Needed: a piercing tool for leather and canvas that can also pull a 1.5 mm thread through the hole. It folds into a handle beside three other tools.

Work from the pivot axis, with the tool locked open along +x. The pivot is 4.95 mm, and the tool's place in the row is 1.9 mm wide. A sprung lock bar comes from -y. Locked, its end is 4.9 mm from the axis, one flank stands at x = -1.2, parallel to y, and the other starts at x = 1.0 and leans 11° outward. While the tool turns, the bar rides 5.9 mm from the axis. Folded, the tool has turned 182° and the bar should press on it at 4.6 mm to keep it in.

Folded room: 45 mm from the pivot; beyond x = 23 only y = -2.4 to 4. Load: 50 N across the tip. Damp conditions, 50,000 a year.

I blank the awl from 1.9 mm 420 stainless, shave the pivot hole to 5.0 mm, harden it to 53 HRC and grind the edge.

The point is 42.3 mm from the pivot. One long side is ground at 60° from a single face, so that the awl cuts as it is twisted and doesn't just push the leather apart. The grind runs right out to a sharp edge, because even a flat 0.1 mm wide there would scrape more than cut.

The eye is a 4.6 x 2.1 mm slot, 28 mm out. It leaves webs of only about 1 mm, less than the sheet's thickness, which a punch would distort. So it is milled while the steel is soft.

The eye also sets the angle of the grind. At 50° the ground face would be 1.9 / tan 50° = 1.6 mm wide and the web on that side is only 1.25 mm, so the grind would break into the eye and leave a 40° edge there that can cut the thread. At 60° the face is 1.9 / tan 60° = 1.1 mm wide and ends 0.15 mm short of the eye.

The tang is round at 5.9 mm for the bar to ride on. Its notch copies the bar's flanks: the low wall, which the bar overlaps by 0.8 mm, locks, and the tall one stops the opening. 50 N at the tip gives 50 x 42.3 / 5.2 = about 410 N on the notch. On the opposite side a flat takes the bar when the awl is folded.

The model, in OpenSCAD:

```openscad
/* Awl. */

$fn = 96;

SHORT_T = 1.9;
BORE = 5;
REAR = [90, 0.5];
LEVER_AT = [79.5, -5.8];
// the tapered bar wedges between a low wall that locks and a tall one that stops
SHORT_R = 5.9;
NOTCH_Y = -4.5;
BAR_W = 2.2;
BAR_TAPER = 5.5;
BAR_X = REAR.x - LEVER_AT.x;
BAR_Y = REAR.y - SHORT_R - LEVER_AT.y;
LOCK_SEAT = 5.5;
SHOULDER = -7.8;
SHORT_FLAT = [[10.5, 3.85, 2], [3, 4.5, 3], [-3.5, 4.75]]; // the bar presses on it and keeps the tool folded
AWL_EDGE = [[42.3, 3], [12, 3]];
AWL_LINE = [
    [13.2, SHOULDER, 0.5], [10.8, -5.3, 1.8], [12.3, -2.5, 1.8],
    [31, -1.4, 30], [AWL_EDGE[0].x, AWL_EDGE[0].y, 0.1], [6, 3, 2]
];
AWL_ANGLE = 60; // steep enough for the grind to end short of the eye
EYE_AT = [28.2, 0.7];
EYE_L = 4.6;
EYE_W = 2.1;
eps = 0.01;

function xy(c) = [c.x, c.y];

// The arc that rounds corner b, between its neighbours a and c.
function corner_arc(a, b, c, radius) =
    let (
        u = (b - a) / norm(b - a),
        v = (c - b) / norm(c - b),
        turn = atan2(u.x * v.y - u.y * v.x, u * v),
        side = sign(turn),
        centre = b - u * radius * tan(abs(turn) / 2) + side * radius * [-u.y, u.x],
        from = atan2(u.y, u.x) - side * 90,
        steps = max(12, ceil($fn * abs(turn) / 360))
    )
    [for (i = [0 : steps]) centre + radius * [cos(from + turn * i / steps), sin(from + turn * i / steps)]];

// A face through the corners, with their radii.
module rounded(corners) {
    n = len(corners);
    polygon([
        for (i = [0 : n - 1])
            let (c = corners[i])
            each len(c) == 3
                ? corner_arc(xy(corners[(i + n - 1) % n]), xy(c), xy(corners[(i + 1) % n]), c[2])
                : [c]
    ]);
}

// What a wheel takes from a straight edge: the metal lies to its left and rises from z; a negative angle is the underside.
module bevel(start, end, z, angle, reach = 12) {
    along = end - start;
    slope = tan(angle);
    side = angle > 0 ? 1 : -1;
    translate([start.x, start.y, z])
        rotate([90, 0, atan2(along.y, along.x) + 90])
            linear_extrude(norm(along))
                polygon([
                    [-2, -2 * slope], [reach, reach * slope],
                    [reach, reach * slope + side * 5], [-2, reach * slope + side * 5]
                ]);
}

// A point on the bar's locking flank (side -1) or stopping flank (1), about the lever's pin.
function bar_flank(side, y) = [BAR_X + side * (BAR_W / 2 + (BAR_Y - y) * tan(BAR_TAPER)), y];

// A point of the bar as it stands seated, about the tool's pin.
function seat(p) =
    [p.x * cos(LOCK_SEAT) - p.y * sin(LOCK_SEAT), p.x * sin(LOCK_SEAT) + p.y * cos(LOCK_SEAT)] + LEVER_AT - REAR;

// A point on a wall of the notch, which is the bar's flank as it stands seated.
function notch_wall(side, y) =
    let (a = seat(bar_flank(side, 0)), b = seat(bar_flank(side, 1)))
    [a.x + (y - a.y) * (b.x - a.x) / (b.y - a.y), y];

// A short tool's outline with its tang: the flat, the round that the lock bar rides on, and the notch.
function short_line(line) =
    let (
        notch = [
            [each notch_wall(-1, NOTCH_Y), 0.2],
            [each notch_wall(1, NOTCH_Y), 0.2],
            [each notch_wall(1, SHOULDER), 0.4]
        ],
        flat_end = SHORT_FLAT[len(SHORT_FLAT) - 1],
        start = atan2(flat_end.y, flat_end.x),
        end = 270 + asin(notch[0].x / SHORT_R),
        step = (end - start) / 2,
        reach = SHORT_R / cos(step / 2),
        corners = [for (a = [start + step / 2, end - step / 2]) [reach * cos(a), reach * sin(a), SHORT_R - 0.05]]
    )
    [
        each line,
        each [for (c = SHORT_FLAT) if (c.x < line[len(line) - 1].x) c],
        each corners,
        [SHORT_R * cos(end), SHORT_R * sin(end)],
        each notch
    ];

module slot(length, width) {
    hull()
        for (side = [-1, 1])
            translate([side * (length - width) / 2, 0])
                circle(d = width);
}

module awl() {
    difference() {
        linear_extrude(SHORT_T)
            rounded(short_line(AWL_LINE));

        translate([0, 0, -eps])
            cylinder(d = BORE, h = SHORT_T + 2 * eps);

        // from just past the face, so that no flat is left along the edge
        bevel(AWL_EDGE[0] + [1, 0], AWL_EDGE[1], SHORT_T + 0.01, -AWL_ANGLE);

        translate([EYE_AT.x, EYE_AT.y, -eps])
            linear_extrude(SHORT_T + 2 * eps)
                slot(EYE_L, EYE_W);
    }
}

awl();
```
